- The removable bottom of a toy robot's left boot. It shuts in an AA cell and carries what the robot stands on.
- Datum: the floor under the ankle; x to the left (outboard), y rear, z up.
- Boot: rim at z = 2, 30 × 68 mm with round ends and a 1.2 mm wall. At each end is a shaft 6 mm wide, from 29.8 to 32.2 mm off centre, with a sill at z = 9 to catch on.
- Cell: up to 14.5 mm thick, lengthwise, with its axis at x = 0, z = 9.4.
- Wheel: 10 mm over its tyre, 2.8 mm wide, at (-10, -15.5, 5). Its axle is 1.85 × 5.8 mm and must click in from below.
- Rubber pad: 3.6 × 9 × 3 mm, standing on the floor at (-10, 17).
- In each step the robot rolls 12° inboard, and the pad must stay on the floor.
- Opened by hand or with a thin blade, many times. 100,000 a year.

The plate is 1.5 mm thick with its underside 0.5 mm off the floor, so only the pad and the tyre touch. A square inboard edge would land after 9° of roll and lift the pad. A bevel 1.5 mm wide and 0.6 mm high moves that to about 16°.

A low rim inside the boot's wall locates the plate. At each end a catch 1 mm thick rises to the sill and hooks over it by 0.45 mm. Bending it strains the ABS by 1.5 × 1.03 × 0.45/7.2² = 1.3%, which it bears repeatedly.

The wheel stands in a slotted block beside the cell. Its axle goes up a ramp and through a 1.53 mm throat into 2 mm seats. A relief splits each seat into a hook and a finger, so that both spring. The pad is squeezed by 0.4 mm into a closed pocket that sets its height.

Openings under the catches and the axle seats let the mould reach through the plate, so no slides are needed.

The model, in CadQuery:

```python
"""Left sole."""

import math
import cadquery as cq

WALL = 1.2
DRAFT = 0.8
BOOT_LENGTH = 68
BOOT_WIDTH = 30
SOLE_BEVEL = (1.5, 0.6)  # keeps the pad on the floor through the 12 degrees that the robot rolls in a stride
SOLE_Z = (0.5, 2.0)
LATCH_WIDTH, LATCH_Y, LATCH_SILL = 6, (29.8, 32.2), 9  # the sole's catches stand in open recesses
WHEEL_X, WHEEL_Y, TYRE, WHEEL_WIDTH, AXLE = 10, -15.5, (7, 1.5), 2.8, (1.85, 5.8)
AXLE_SEAT, AXLE_THROAT, AXLE_BLOCK = 2.0, 1.53, 4.5
AXLE_LIP, AXLE_HOOK = (0.8, 1.5), 0.4  # lip: from the axis down to its ramp and to the ramp's foot; hook: its reach past the axis
WHEEL_Z = TYRE[0] / 2 + TYRE[1]
PAD, PAD_Y = (3.6, 9, 3), 17
PAD_SQUEEZE = 0.4


def rounded(plane, width, height, radius):
    """A rectangle with round corners, drawn on a workplane."""
    x, y = width / 2, height / 2
    mid = radius * (1 - math.sqrt(0.5))
    return (
        plane.moveTo(-x, radius - y)
        .threePointArc((mid - x, mid - y), (radius - x, -y))
        .lineTo(x - radius, -y)
        .threePointArc((x - mid, mid - y), (x, radius - y))
        .lineTo(x, y - radius)
        .threePointArc((x - mid, y - mid), (x - radius, y))
        .lineTo(radius - x, y)
        .threePointArc((mid - x, y - mid), (-x, y - radius))
        .close()
    )


def drafted_block(width, length, height, origin):
    """A block that narrows upward by the draft."""
    inset = height * math.tan(math.radians(DRAFT))
    return (
        cq.Workplane("XY", origin=origin)
        .rect(width, length)
        .workplane(offset=height)
        .rect(width - 2 * inset, length - 2 * inset)
        .loft(ruled=True)
    )


def sole_outline(plane, inset):
    return rounded(plane, BOOT_WIDTH - 2 * inset, BOOT_LENGTH - 2 * inset, BOOT_WIDTH / 2 - inset - 0.01)


def wheel_block():
    return drafted_block(AXLE[1], AXLE_BLOCK, WHEEL_Z + 2 - SOLE_Z[1], (WHEEL_X, WHEEL_Y, SOLE_Z[1]))


def wheel_well():
    width, length, height = WHEEL_WIDTH + 0.4, 2 * WHEEL_Z + 0.6, WHEEL_Z + 3 - SOLE_Z[0]
    flare = height * math.tan(math.radians(DRAFT))
    foot = rounded(cq.Workplane("XY", origin=(WHEEL_X, WHEEL_Y, SOLE_Z[0])), width, length, 0.5)
    return rounded(
        foot.workplane(offset=height), width + 2 * flare, length + 2 * flare, 0.5 + flare
    ).loft(ruled=True)


def axle_seat():
    plane = cq.Plane(origin=(WHEEL_X - 3.1, WHEEL_Y, WHEEL_Z), xDir=(0, 0, -1), normal=(1, 0, 0))
    return cq.Workplane(plane).circle(AXLE_SEAT / 2).extrude(6.2)


def axle_way():
    """The slot up to the axle's seats, with a ramped lip on each side."""
    side = [
        (AXLE_SEAT / 2 + 0.05, SOLE_Z[0]),
        (AXLE_SEAT / 2, WHEEL_Z - AXLE_LIP[1]),
        (AXLE_THROAT / 2, WHEEL_Z - AXLE_LIP[0]),
        (AXLE_THROAT / 2, WHEEL_Z),
    ]
    return (
        cq.Workplane("YZ", origin=(WHEEL_X - 3.1, WHEEL_Y, 0))
        .polyline(side + [(-y, z) for y, z in reversed(side)])
        .close()
        .extrude(6.2)
    )


def axle_relief():
    """It parts each seat into a hook that carries the axle and a finger behind it, so that both spring as the axle clicks in."""
    return (
        cq.Workplane("YZ", origin=(WHEEL_X - 3.1, WHEEL_Y + AXLE_HOOK, WHEEL_Z + AXLE_HOOK))
        .rect(3 - AXLE_HOOK, 3 - AXLE_HOOK, centered=False)
        .extrude(6.2)
    )


def make_right_sole():
    """The wheel and the pad lie on the inboard side, at +X."""
    bottom, top = SOLE_Z
    hook, sill = LATCH_Y[1] - 0.2, LATCH_SILL + 0.2

    tread = sole_outline(cq.Workplane("XY", origin=(0, 0, bottom)), SOLE_BEVEL[0])
    bevel = sole_outline(tread.workplane(offset=SOLE_BEVEL[1]), 0).loft(ruled=True)
    plate = sole_outline(cq.Workplane("XY", origin=(0, 0, bottom + SOLE_BEVEL[1])), 0).extrude(
        top - bottom - SOLE_BEVEL[1]
    )
    rim = sole_outline(cq.Workplane("XY", origin=(0, 0, top)), WALL + 0.2).extrude(1.6)
    inside = sole_outline(cq.Workplane("XY", origin=(0, 0, top)), WALL + 1.2).extrude(1.6)
    sole = bevel.union(plate).union(rim).cut(inside)

    latch = [
        (hook - 1.03, top),
        (hook, top),
        (hook + 0.07, sill),
        (hook + 0.65, sill),
        (hook + 0.65, sill + 0.5),
        (hook, sill + 3),
        (hook - 0.93, sill + 3),
    ]
    latch_sides = drafted_block(LATCH_WIDTH - 0.4, 80, sill + 4 - top, (0, 0, top))
    for end in (-1, 1):
        recess = cq.Workplane("XY", origin=(0, end * 31, top)).rect(9, 6).extrude(2)
        slot = (
            cq.Workplane("XY", origin=(0, end * (hook + 34) / 2, bottom))
            .rect(LATCH_WIDTH, 34 - hook)
            .extrude(top - bottom)
        )
        catch = (
            cq.Workplane("YZ", origin=(-3, 0, 0))
            .polyline([(end * y, z) for y, z in latch])
            .close()
            .extrude(6)
            .intersect(latch_sides)
        )
        sole = sole.cut(recess).cut(slot).union(catch)

    sole = (
        sole.union(wheel_block())
        .cut(wheel_well())
        .cut(axle_seat(), clean=False)
        .cut(axle_way(), clean=False)
        .cut(axle_relief())
    )

    pad_block = rounded(
        cq.Workplane("XY", origin=(WHEEL_X, PAD_Y, top)), PAD[0] + 2, PAD[1] + 2, 1
    ).extrude(PAD[2] + 1 - top)
    pad_pocket = rounded(
        cq.Workplane("XY", origin=(WHEEL_X, PAD_Y, bottom)), PAD[0] - PAD_SQUEEZE, PAD[1] - PAD_SQUEEZE, 0.8
    ).extrude(PAD[2] - bottom)
    return sole.union(pad_block).cut(pad_pocket)


result = make_right_sole().mirror("YZ")
```
